The robot's control electronics are to be wired and tested on the bench, then lifted in as one. Design what carries them. Coordinates are in mm from its centre, x along the hull; the space is 520 x 200.

- Below: four rubber mounts with M4 threads, at x ±225, y ±76. They are 15 mm high and stand on the hull's flat floor.
- Two circuit boards, 130 x 80, at (±150, 32), on bought standoffs with 4.2 mm press-in shanks, 120 x 70 apart.
- Cased units, each with two M3 threads in its base, spaced along x: computer at (0, 32), 86 apart; safety relay at (-150, -53), 80; contactors at (-55, -53) and (0, -53), 30; converter at (75, -53), 70; battery combiner at (160, -53), 46.

Everything together weighs about 1 kg, and rough ground can treble that. The bay is closed, though a few drops may follow a cable in. Mass matters throughout this machine.

All the units stand on one level, so a flat plate will do, and the laser makes every hole in one setting. I choose 1.5 mm 5052-H32 aluminium, left bare, since this alloy stands a few drops.

The plate is 470 x 172 mm. That leaves 10 mm of metal outside the mounts' centres. It has 4.5 mm holes for the mounts, 4.2 mm for the standoffs, and 3.4 mm for the units' screws, which come from below.

Windows under both boards, the computer, the relay, the converter and the combiner take out about a quarter of the sheet. They stop short of the screws.

The stress is highest across the computer's window and a contactor's screw hole, where 92.6 mm of width remains. With 30 N spread over the 450 mm span, it is 30 x 450 / 8 / (92.6 x 1.5² / 6) = 49 MPa. The price of a flat plate is sag: alone, with its windows, it would give about 15 mm at that load, which is the whole height of the mounts. The units screwed to it stiffen it, but this has to be tested: under the screws' heads there are only 13 mm to the floor.

CAD program (build123d, mm):

```python
"""Electronics tray. The origin is the hull's middle, so the tray's centre lies at (0, -202); its underside is at z = 0."""

from build123d import *

CUT = Mode.SUBTRACT
SIDES = (1, -1)


def corners(dx, dy, centre=(0, 0)):
    return [(centre[0] + i * dx / 2, centre[1] + j * dy / 2) for i in SIDES for j in SIDES]


def on_top(points, z):
    return [Pos(*p, z) for p in points]


def underneath(points, z):
    return [Pos(*p, z) * Rot(180, 0, 0) for p in points]


CLEAR = {2: 2.4, 3: 3.4, 4: 4.5, 5: 5.5, 6: 6.6, 8: 9}
SHEET = 1.5
SHELF_AT = (0, -202)
E_TRAY = (470, 172)
E_FEET = corners(450, 152, SHELF_AT)
BOARD_HOLES = (120, 70)
BOARDS = {"Controller board": (-150, -170), "Power board": (150, -170)}
MODULES = {  # length, width, height, distance of the two screws, places
    "Computer": (103, 90, 32, 86, [(0, -170)]),
    "Safety relay": (100, 45, 23, 80, [(-150, -255)]),
    "Contactor": (42, 32, 36, 30, [(-55, -255), (0, -255)]),
    "Converter": (84, 44, 22, 70, [(75, -255)]),
    "Battery combiner": (60, 44, 34, 46, [(160, -255)]),
    "Wheel driver": (52, 74, 18, 38, [(128, -62), (188, -62)]),
    "Brake chopper": (90, 44, 24, 76, [(160, 60)]),
    "Bus terminal": (60, 44, 20, 46, [(-110, -72)]),
    "Guard unit": (100, 64, 26, 84, [(0, -62)]),
}
CHOPPER = "Brake chopper"
PAN_MODULES = ["Wheel driver", CHOPPER, "Bus terminal", "Guard unit"]  # these stand elsewhere in the hull, not on this tray
TRAY_MODULES = [name for name in MODULES if name not in PAN_MODULES]


def holes(places, d, depth):
    with Locations(*places):
        Cylinder(d / 2, depth, align=(Align.CENTER, Align.CENTER, Align.MAX), mode=CUT)


def windows(rows, radius, thickness, plane=Plane.XY, mode=CUT):
    """Rounded rectangles, each as x, y, length, width."""
    with BuildSketch(plane) as sketch:
        for x, y, length, width in rows:
            with Locations((x, y)):
                RectangleRounded(length, width, radius)
    extrude(sketch.sketch, amount=thickness, dir=plane.z_dir, mode=mode)


def module_screws(name):
    return [(s * MODULES[name][3] / 2, 0) for s in SIDES]


def module_seats(name, z):
    """Where the screws of every unit of that name go in, from below."""
    return [Pos(*at) * screw for at in MODULES[name][4] for screw in underneath(module_screws(name), z)]


with BuildPart() as tray:
    windows([(*SHELF_AT, *E_TRAY)], 8, SHEET, mode=Mode.ADD)
    windows([(*at, 100, 56) for at in BOARDS.values()] + [(*MODULES["Computer"][4][0], 70, 76)], 8, SHEET)
    windows([(*at, MODULES[name][3] - 14, 30) for name in ("Safety relay", "Converter", "Battery combiner") for at in MODULES[name][4]], 8, SHEET)
    holes(on_top(E_FEET, SHEET), CLEAR[4], SHEET)
    holes(on_top([p for at in BOARDS.values() for p in corners(*BOARD_HOLES, at)], SHEET), 4.2, SHEET)
    holes([at for name in TRAY_MODULES for at in module_seats(name, 0)], CLEAR[3], SHEET)

result = tray.part
```
